A pipette's crossbar moves twelve pistons, and each of these parts holds six of them up against it. Datum: the row's middle, on the crossbar's underside; millimetres.

- Pistons: at x = 4.5 to 49.5, pitch 9, y = 0. Shank Ø5, head Ø7, the head's underside at z = 0. A rubber ring pushes each down with 5 N, and its seal can drag with 0.7 N more. Each must float 0.2 sideways.
- The crossbar offers 1.8 screw holes at (9, 5.9), (27, 5.9) and (45, 5.9).
- Keep clear of its boss, Ø6.6 at (36, 6.6), its pin, Ø3.2 at (27, −5.4), its skirt at y = 8.9 and its end at x = 54.5.
- The other six pistons have the same part, turned half round about the datum.
- At the bottom of the stroke a fixed shelf lies 0.7 below the crossbar along the row, and 3.7 below it at the screws, whose heads are 1.8 high.
- It goes through steam at 121 °C with the head.
- 10,000 a year.

Only 0.7 mm is free under the crossbar along the row, so the holder has to be a thin, strong sheet. It is 0.4 mm thick and passes the shelf with 0.3 mm to spare. The screw heads hang beside the row, where the shelf is lower, and clear it by 3.7 − 0.4 − 1.8 = 1.5 mm.

Six 5.4 mm holes carry the heads on a ring 0.8 mm wide. They leave 0.2 mm round each shank, so the pistons can centre themselves in their cylinders.

All three screws stand on one side of the row, so the strip is loaded as a cantilever. Six pistons give 6 × 5.7 = 34 N at 5.9 mm, or 201 N mm. Along the screw line 39 mm of width is left between the cut-outs, and the mean stress is 201 × 6 / (39 × 0.4²) = 193 N/mm². Hard 301 strip takes that without a set, and it is stainless, for the steam.

The free edge lies at y = −3.5 mm, 0.3 mm from the pin. An open notch 7 mm wide clears the boss by 0.2 mm. The outline ends 0.3 mm short of the middle, which leaves 0.6 mm between the two clips.

All of it is flat, so stamping gives it its whole shape.

The part in FreeCAD (millimetres):

```python
"""Piston clip. It carries six piston heads and lets them float sideways.

z = 0 is its lower face; the upper one, at z = 0.4, lies on the crossbar's underside.
"""

import FreeCAD as App
import Part
from FreeCAD import Vector

CHANNELS, PITCH = 12, 9  # one row of a 96-well plate
ROW = [(k - (CHANNELS - 1) / 2) * PITCH for k in range(CHANNELS)]
CLEAR = 2.4
COMB_T, COMB_X0, COMB_X1, COMB_Y0, COMB_Y1, COMB_HOLE, COMB_NOTCH = 0.4, 0.3, 53.8, -3.5, 8.4, 5.4, 7
GUIDES = [(s * 4 * PITCH, s * 6.6) for s in (1, -1)]
COMB_SCREWS = [(s * k * PITCH, s * 5.9) for s in (1, -1) for k in (1, 3, 5)]
COMB_HOLES = [(at, CLEAR) for at in COMB_SCREWS[:3]] + [((x, 0), COMB_HOLE) for x in ROW if x > 0]

comb = Part.makeBox(COMB_X1 - COMB_X0, COMB_Y1 - COMB_Y0, COMB_T, Vector(COMB_X0, COMB_Y0, 0))

# Round-bottomed notch, open at the top edge
x, y = GUIDES[0]
r = COMB_NOTCH / 2
arc = Part.Arc(Vector(x - r, y, 0), Vector(x, y - r, 0), Vector(x + r, y, 0)).toShape()
sides = Part.makePolygon([
    Vector(x + r, y, 0),
    Vector(x + r, y + 6, 0),
    Vector(x - r, y + 6, 0),
    Vector(x - r, y, 0),
])
notch = Part.Face(Part.Wire([arc] + sides.Edges)).extrude(Vector(0, 0, COMB_T))
comb = comb.cut(notch)

# Outer corners and the mouth of the notch
corners = [
    e for e in comb.Edges
    if abs(e.CenterOfMass.z - COMB_T / 2) < 1e-4
    and min(abs(e.CenterOfMass.y - COMB_Y0), abs(e.CenterOfMass.y - COMB_Y1)) < 1e-4
]
comb = comb.makeFillet(0.5, corners)

for at, d in COMB_HOLES:
    comb = comb.cut(Part.makeCylinder(d / 2, COMB_T, Vector(at[0], at[1], 0)))

result = comb
Part.show(result)
```
